- Closes the back of a rover's body and carries its hand controls.
- Datum: middle of the lower edge, flush with the floor's underside; y left, z up.
- Body: 175.8 mm wide over the side walls. The lid's bend begins at z = 119.5.
- Nuts in the flanges of floor and lid: M3 at y = ±56, z = 8 and 114. The lid's flange hangs down to z = 109.
- Computer's network jack, which reaches into the wall to 0.2 mm short of its outer face: 15.5 mm wide, 16 mm high, centred at y = 57.7, z = 99.
- Controls to place: stop button and toggle switch, each with a 12 mm bush and a nut behind the wall, 14 mm across flats; the toggle's bush has a keyway 1.9 mm wide and 0.9 mm deep; pilot lamp with an 8 mm bush. The toggle's case is 29 mm high.
- A battery fills the space behind up to z = 31.
- Pressed by hand, outdoors, dry. Two a year.

Everything here is flat, so the wall is one laser-cut sheet without bends, 175.8 × 119.5 mm. It covers the side walls' edges and screws to floor and lid, which ties the two together. 5052 stands up to weather and takes black paint. At 1.21 mm it resists a thumb on the stop button.

The controls sit high, well above the battery. The toggle is at z = 91, which keeps its case 3.5 mm below the lid's flange. The stop button is at the outer end, 39 mm from the toggle, with the pilot lamp between them, so a thumb on one doesn't move the other. A flat hand, about 85 mm wide, covers both and can throw the toggle too, which switches the whole rover off.

The lid's flange sets the stop button's height, z = 100: its nut is 16.2 mm across corners and with a corner up reaches z = 108.1, 0.9 mm below the flange. At z = 101 the corner would be 0.1 mm into the flange.

Round holes are 0.2 mm over the bushes to allow for paint. A small key in the toggle's hole stops it from turning. It is cut 1.6 mm wide and 0.7 mm deep, and 0.1 mm of paint a side makes that 1.8 and 0.8 mm, which leaves 0.1 mm of play in the keyway's width and depth. Cut 1.8 mm wide it would be 2 mm with its paint, too wide for the 1.9 mm keyway. The jack's opening, 17.5 × 17 mm, leaves play for the computer's position and ends below the flange. It is centred on the jack, at y = 57.7, for 1 mm on each side: at y = 57 the jack would have only 0.3 mm on the left and 1.7 mm on the right.

CAD program (OpenSCAD, mm):

```openscad
// Rear wall, lying on its outer face: x is the brief's y, and y is its z. Heights in the constants count from the ground, 121 below the wall's lower edge.

$fn = 96;

CLEAR_3 = 3.4;
IN_Y = 87;
FLOOR_Z = 121;
DECK_Z = 243;
WALL_T = 0.91;
REAR_WALL_T = 1.21;
BODY_Y = IN_Y + WALL_T;
PAN_T = 1.21;
PAN_BEND_R = 1.3;
FLANGE_SCREW_Z = 8;
BEND_OUT = PAN_BEND_R + PAN_T;
WALL_H = DECK_Z - BEND_OUT - FLOOR_Z;
WALL_SCREWS_Z = [FLOOR_Z + FLANGE_SCREW_Z, DECK_Z - FLANGE_SCREW_Z];
END_SCREWS = [-56, 56];
// y, height over the ground
STOP_BUTTON = [-56, 221];
PILOT_LAMP = [-38, 218];
MAIN_SWITCH = [-18, 212];
NETWORK_PORT = [57.7, 220];
PANEL_PLAY = 0.2;
SWITCH_BUSH_D = 12;
SWITCH_KEY = [1.6, 0.7];  // the key in the main switch's hole: width, depth, both before paint
PILOT_D = 8;

// A hole in the wall: place along it and height over the ground, diameter.
module hole(at, d) {
    translate([at[0], at[1] - FLOOR_Z])
        circle(d = d + PANEL_PLAY);
}

module rear_wall() {
    linear_extrude(REAR_WALL_T) {
        difference() {
            translate([-BODY_Y, 0])
                square([2 * BODY_Y, WALL_H]);

            hole(STOP_BUTTON, SWITCH_BUSH_D);
            hole(PILOT_LAMP, PILOT_D);
            hole(MAIN_SWITCH, SWITCH_BUSH_D);

            for (s = END_SCREWS, z = WALL_SCREWS_Z)
                hole([s, z], CLEAR_3);

            // the computer's RJ45 jack
            translate([NETWORK_PORT[0], NETWORK_PORT[1] - FLOOR_Z])
                square([17.5, 17], center = true);
        }

        translate([MAIN_SWITCH[0], MAIN_SWITCH[1] - FLOOR_Z + SWITCH_BUSH_D / 2])
            square([SWITCH_KEY[0], 2 * SWITCH_KEY[1]], center = true);
    }
}

rear_wall();
```
